Behind the face of a 400 V plug-in outlet, a shutter must block four openings, each 18 mm wide and 6.6 mm high, at ±7.25 and ±21.75 mm from the centre. A 3.4 mm square guide pin, 20.5 mm right and 7.25 mm up, pushes straight in. It must clear all four by 12 mm depth and run on to 15 mm.

The housing floor is 7.8 mm behind the face. Room above it: 46 mm wide, from 25.7 mm up to 33.2 mm down, 6.3 mm high, but only 1.8 mm under ribs within 11.2 mm of the vertical centreline. Below the floor, a pocket 3.8 mm wide and 4.7 mm deep follows the pin's line from 13 mm up to 3.5 mm down. Under the pin itself, a well 3.8 mm square goes 3 mm deeper.

The return spring (5 mm outside, 4.1 mm bore) lies 17 mm left, 2.6 mm above the floor, between 9 mm up and a fixed seat 9 mm down, which is 5 mm wide and 1.5 mm thick. It gives 1.4 N shut, 3.9 N open.

Six per length, 180,000 a year.

Moving one plate by half the 14.5 mm pitch, 7.25 mm, opens everything at once: three slots and the plate's upper edge uncover the four openings. Shut, its 7.9 mm webs overlap each 6.6 mm opening by 0.65 mm a side.

The pin only pushes inward, so a ramp turns its push sideways. It rises 10.1 mm over 7.55 mm, or 53 degrees. Against the spring the pin needs 3.9 x 7.55 / 10.1 = 2.9 N plus friction. It reaches the ramp's foot at 11.8 mm depth, then runs on through a notch in the plate. The ramp's mould taper takes 0.1 mm off its foot. With its upper end at 12.8 mm, the plate would move only 7.15 mm and 0.1 mm of each opening would stay covered. So the ramp's upper end is drawn at 12.9 mm, which leaves the foot at 12.8 mm and moves the plate the full 7.25 mm.

The plate is 1.5 mm thick, to slide in the 1.8 mm under the ribs. The spring lies in a window, because on top of the plate it would need 1.6 + 5 = 6.6 mm of the 6.3 mm there. A 2 x 2.8 mm tang enters its bore and a seat takes its force.

Moulding forms plate, ramp and tang in one piece. PBT-GF30 V0 insulates, resists flame and slides easily.

CAD program (build123d, mm):

```python
"""Shutter. Drawn shut. The guide pin drives it open by a ramp of 53 degrees.

x runs right, y up and z out toward the outlet's face, which lies at z = 11; the housing floor is at z = 3.2.
"""

from build123d import *

WALL = 2
THIN = 1.5
PLAY = 0.2
PITCH = 14.5
SEAL_SET = 1.2
FLOOR = SEAL_SET + WALL
PLATE_Z, SHUTTER_L, SLOT_L, SLOT_W = 9.5, 45.6, 18, 6.6
STROKE = PITCH / 2
TRAVEL = STROKE + 0.3
SHUTTER_H = 4 * PITCH - SLOT_W
SHUTTER_TOP = FLOOR + PLAY / 2 + THIN
PIN_X = 20.5
PIN_Y = PITCH / 2
PIN_W = 3.4
RAMP_FOOT, RAMP_TOP, RAMP_LAND, POCKET_FLOOR = -0.8, PLATE_Z - PLAY, 1, -1.5
RAMP_Y = PIN_Y - PIN_W / 2 + STROKE + 0.1  # the mould taper takes 0.1 off the ramp's foot
SPRING_X = -17
SPRING_D = 5
SPRING_FITTED = 18
SPRING_Z = FLOOR + SPRING_D / 2 + PLAY / 2


def pin_way():
    """Room that the guide pin takes in the shutter: down the ramp, then past its foot."""
    width = SHUTTER_L - 2 * PIN_X
    with BuildPart() as way:
        for z, back, flare in ((RAMP_FOOT, 0, 0), (RAMP_TOP, TRAVEL, 1.2)):
            with BuildSketch(Plane.XY.offset(z)), Locations((PIN_X, RAMP_Y - back)):
                Rectangle(width + flare, back + PIN_W + flare, align=(Align.CENTER, Align.MIN))
        loft(ruled=True)
    return way.part


face = Plane.XY.offset(SHUTTER_TOP)
with BuildPart() as shutter:
    with BuildSketch(face):
        RectangleRounded(SHUTTER_L, SHUTTER_H, 1)
        with GridLocations(0, PITCH, 1, 3):
            RectangleRounded(SLOT_L + 2 * PLAY, SLOT_W, 0.5, mode=Mode.SUBTRACT)
        with Locations((SPRING_X, -WALL / 2)):
            Rectangle(SPRING_D + 3 * PLAY, SPRING_FITTED + WALL, mode=Mode.SUBTRACT)
    extrude(amount=-THIN)
    with BuildSketch(face) as ramp, Locations((PIN_X, RAMP_Y)):
        Rectangle(PIN_W - 2 * PLAY, TRAVEL + RAMP_LAND, align=(Align.CENTER, Align.MAX))
    extrude(amount=RAMP_TOP - SHUTTER_TOP, taper=1)
    extrude(ramp.sketch, POCKET_FLOOR + PLAY - SHUTTER_TOP, taper=1)
    add(pin_way(), mode=Mode.SUBTRACT)
    # Spring seat and tang
    with BuildSketch(face), Locations((SPRING_X, (SPRING_FITTED + THIN) / 2)):
        Rectangle(SPRING_D, THIN)
    extrude(amount=SPRING_D - THIN, taper=0.5)
    with Locations((SPRING_X, SPRING_FITTED / 2 + 0.5, SPRING_Z)):
        Box(WALL, 8, 2.8, align=(Align.CENTER, Align.MAX, Align.CENTER))

result = shutter.part
```
